On top of a small camera drone, a glowing line runs between a chromed bezel and the top cap. This part carries the light from two lamps below up to the surface.

Datum: the bezel's inner ledge, height 0, on the centre line.

- The bezel's opening is a rounded square 57.4 mm across, with sides of 107.5 mm radius and corners of 14.5 mm. Its ledge is 1.2 mm wide and its top is at +2.2 mm.
- The cap's skirt is 52.8 mm across outside and 0.95 mm thick. Its foot comes down to +1.0 mm and may hold the part.
- Two 3 mm lamps stand at 25.6 mm left and right, pointing up, with tops at -0.2 mm.
- Single lamps must not show as bare points.
- Outdoor use, with knocks.
- 100,000 a year.

The gap between bezel and skirt is 2.3 mm wide, and the part has to pass light and survive knocks, so I mould it in clear polycarbonate.

The visible wall is 2.1 mm wide, with 0.1 mm of play on each side. It rises to +2.4 mm, just proud of the bezel. At its foot a flange 1 mm thick runs inward under the cap's skirt. The skirt traps it against the ledge, so the ring needs no screws or glue. The flange also reaches over the outer 1.9 mm of each lamp and catches that light. The lamp's middle lies under the skirt, though, and only its outer 0.6 mm right under the visible wall, so much of the light is lost, and the line's brightness has to be judged on a sample.

Across the top run 96 V-notches, about 0.4 mm deep and 2 mm apart. They scatter the light, which would otherwise leave mostly above the lamps. But each notch is only 0.8 mm wide, and through clear flats of 1.2 mm between them a lamp would still show as a bare point. So the mould face that forms the top, notches included, is spark-eroded to a matt texture of about Ra 3 µm, which blurs each lamp to a soft patch. The texture also throws some light back into the ring, so the sample for brightness must have it too. With only two lamps, front and rear will still be dimmer.

All notches open upward, so one mould half forms them without slides. The gate is on the outer side, where the bezel hides its mark.

CAD program (FreeCAD, mm):

```python
"""Light ring. Heights are from the floor under the drone: the bezel's inner ledge is at 79.5."""

import math
import FreeCAD as App
import Part
from FreeCAD import Vector

SEAM = 68
TOP_HALF, TOP_SIDE_R, TOP_CORNER_R = 31.2, 110, 17
LEDGE, BEZEL_TOP, BEZEL_W, GLOW_W, GLOW_RIBS = 78.5, 81.7, 2.5, 2.2, 96


def rise(outline, foot, tip):
    """An outline of the plan, drawn from the height foot to the height tip."""
    return outline.translated(Vector(0, 0, foot)).extrude(Vector(0, 0, tip - foot))


def meet(a, ra, b, rb):
    """The point ra from a and rb from b, on the left of the way from a to b."""
    way, far = (b - a).normalize(), (b - a).Length
    along = (ra * ra - rb * rb + far * far) / (2 * far)
    return a + way * along + Vector(-way.y, way.x, 0) * math.sqrt(ra * ra - along * along)


def arc_chain(circles, inset):
    """A closed outline, anticlockwise, of arcs that touch: (centre, radius), negative for a hollow one."""
    touch = [a + (b - a) * ((ra - inset) / (ra - rb)) for (a, ra), (b, rb) in zip(circles, circles[1:] + circles[:1])]
    ends = zip(circles, touch[-1:] + touch, touch)
    return Part.Face(Part.Wire([Part.Arc(p, c + (p + q - c * 2).normalize() * abs(r - inset), q).toShape() for (c, r), p, q in ends]))


def cushion(half_x, half_y, corner_r, y=0.0):
    """The circles of a rounded square with gently bulging sides, from its right side on."""
    sides = [Vector(half_x - TOP_SIDE_R, y, 0), Vector(0, y + half_y - TOP_SIDE_R, 0), Vector(TOP_SIDE_R - half_x, y, 0), Vector(0, y + TOP_SIDE_R - half_y, 0)]
    corners = [meet(a, TOP_SIDE_R - corner_r, b, TOP_SIDE_R - corner_r) for a, b in zip(sides, sides[1:] + sides[:1])]
    return [circle for side, corner in zip(sides, corners) for circle in ((side, TOP_SIDE_R), (corner, corner_r))]


ABOVE = SEAM + 25


def top_outline(inset=0.0):
    return arc_chain(cushion(TOP_HALF, TOP_HALF, TOP_CORNER_R), inset)


BEZEL_FOOT = LEDGE + 1
GLOW_FOOT = BEZEL_FOOT + 1
CAP_INSET = BEZEL_W + GLOW_W + 0.1

ring = rise(top_outline(BEZEL_W + 0.1), BEZEL_FOOT, BEZEL_TOP + 0.2)
ring = ring.cut(rise(top_outline(CAP_INSET - 0.1), GLOW_FOOT, ABOVE))
ring = ring.cut(rise(top_outline(CAP_INSET + 1.2), BEZEL_FOOT, GLOW_FOOT))

# Prisms across the top scatter the light. The mould also gives the top a matt texture, too fine to draw, that blurs the lamps
line = top_outline(BEZEL_W + GLOW_W / 2).OuterWire
notch = Part.makeBox(4, 0.9, 0.9, Vector(-2, -0.45, -0.45))
notch.rotate(Vector(0, 0, 0), Vector(1, 0, 0), 45)
notch.translate(Vector(0, 0, 0.25))
notches = []
for p in line.discretize(Number=GLOW_RIBS + 1)[:-1]:
    arc = min(line.Edges, key=lambda e: e.distToShape(Part.Vertex(p))[0])
    across = p - arc.Curve.Center
    turned = notch.rotated(Vector(0, 0, 0), Vector(0, 0, 1), math.degrees(math.atan2(across.y, across.x)))
    notches.append(turned.translated(Vector(p.x, p.y, BEZEL_TOP + 0.2)))
ring = ring.cut(notches)

result = ring.removeSplitter()
Part.show(result)
```
